A hatch of 112 x 132 mm in the floor of a drone's electronics hull needs a removable cover that keeps out spray and lets condensation go. Measured from the hatch's centre, M3 threads stand at (±69, -50), (±69, 8), (±69, 66) and (±28, ±77.5), each with a stop that holds the cover 2 mm below the floor. Between them lies a foam seal, 3 mm thick when free, with an opening of 120 x 142 mm. The battery slides past underneath, so everything must stay within 30 mm of the hull's floor. It is opened from below for repairs, and 400 are needed each year.

This is a shallow tray, thermoformed from 2 mm ASA. Its flat flange, 150 x 166 mm, covers the seal and all ten threads. Neighbouring screws are at most 58 mm apart, which limits how far the thin flange can bow away from the foam.

A flat sheet would flex and hold water. The middle is therefore drawn down to 11 mm, with sides that lean 25° so that it releases from the mould and water runs to the floor. A 3 mm hole there takes a drain valve.

The tray's mouth, about 121 x 143 mm inside, is slightly larger than the seal's opening. With the 2 mm seal gap it reaches 13 mm below the hull, well clear of the battery's path.

The model, in FreeCAD:

```python
"""Belly cover. The origin lies under the hatch's centre; z = 0 is the flange's upper face, 2 mm below the hull's floor.
The lists of screws count y from the aircraft's centre, where the hatch's centre is at HATCH_Y."""

import math
import FreeCAD as App
import Part
from FreeCAD import Vector

SKIN = 2
HATCH_Y = -12
BELLY_FLANGE = (150, 166, 12)
BELLY_TRAY = (124, 146)
BELLY_DEPTH = 11
BELLY_SCREW_X = 69
BELLY_SCREW_Y = 77.5
HULL_POSTS = [(x, y) for x in (-BELLY_SCREW_X, BELLY_SCREW_X) for y in (-62, 54)]
BELLY_INSERTS = [(x, -4) for x in (-BELLY_SCREW_X, BELLY_SCREW_X)] + [(x, HATCH_Y + y) for x in (-28, 28) for y in (-BELLY_SCREW_Y, BELLY_SCREW_Y)]
BELLY_SCREWS, DRAIN_D = HULL_POSTS + BELLY_INSERTS, 3
CLEAR = {3: 3.4, 4: 4.5, 5: 5.5, 6: 6.6}


def drill(point, d, depth):
    return Part.makeCylinder(d / 2, depth + 0.5, point - Vector(0, 0, 0.5))


BELLY_HOLES = [drill(Vector(x, y - HATCH_Y, -SKIN), CLEAR[3], SKIN) for x, y in BELLY_SCREWS]
BELLY_DRAIN = drill(Vector(0, 0, -BELLY_DEPTH), DRAIN_D, SKIN)


def belly_tray(inset=0, top=0):
    """The body within four leaning sides, with its edges rounded; inset gives the room inside a wall."""
    lean = math.radians(25)
    bottom = -BELLY_DEPTH + inset

    def half_size(z):
        grow = (z + SKIN) * math.tan(lean) - inset / math.cos(lean)
        return BELLY_TRAY[0] / 2 + grow, BELLY_TRAY[1] / 2 + grow

    x1, y1 = half_size(bottom)
    x2, y2 = half_size(top)
    # the wedge tapers along its y axis, so it is turned upright
    tray = Part.makeWedge(-x1, bottom, -y1, -y2, -x2, x1, top, y1, y2, x2)
    tray.rotate(Vector(0, 0, 0), Vector(1, 0, 0), 90)
    edges = [e for e in tray.Edges if e.CenterOfMass.z < top - 0.1]
    return tray.makeFillet(5 - inset, edges)


length, width, corner = BELLY_FLANGE
cover = Part.makeBox(length, width, SKIN, Vector(-length / 2, -width / 2, -SKIN))
cover = cover.makeFillet(corner, [e for e in cover.Edges if abs(e.CenterOfMass.z + SKIN / 2) < 0.01])
cover = cover.fuse(belly_tray(top=-SKIN / 2))
cover = cover.cut(belly_tray(SKIN, 1))
cover = cover.cut([*BELLY_HOLES, BELLY_DRAIN])

result = cover.removeSplitter()
Part.show(result)
```
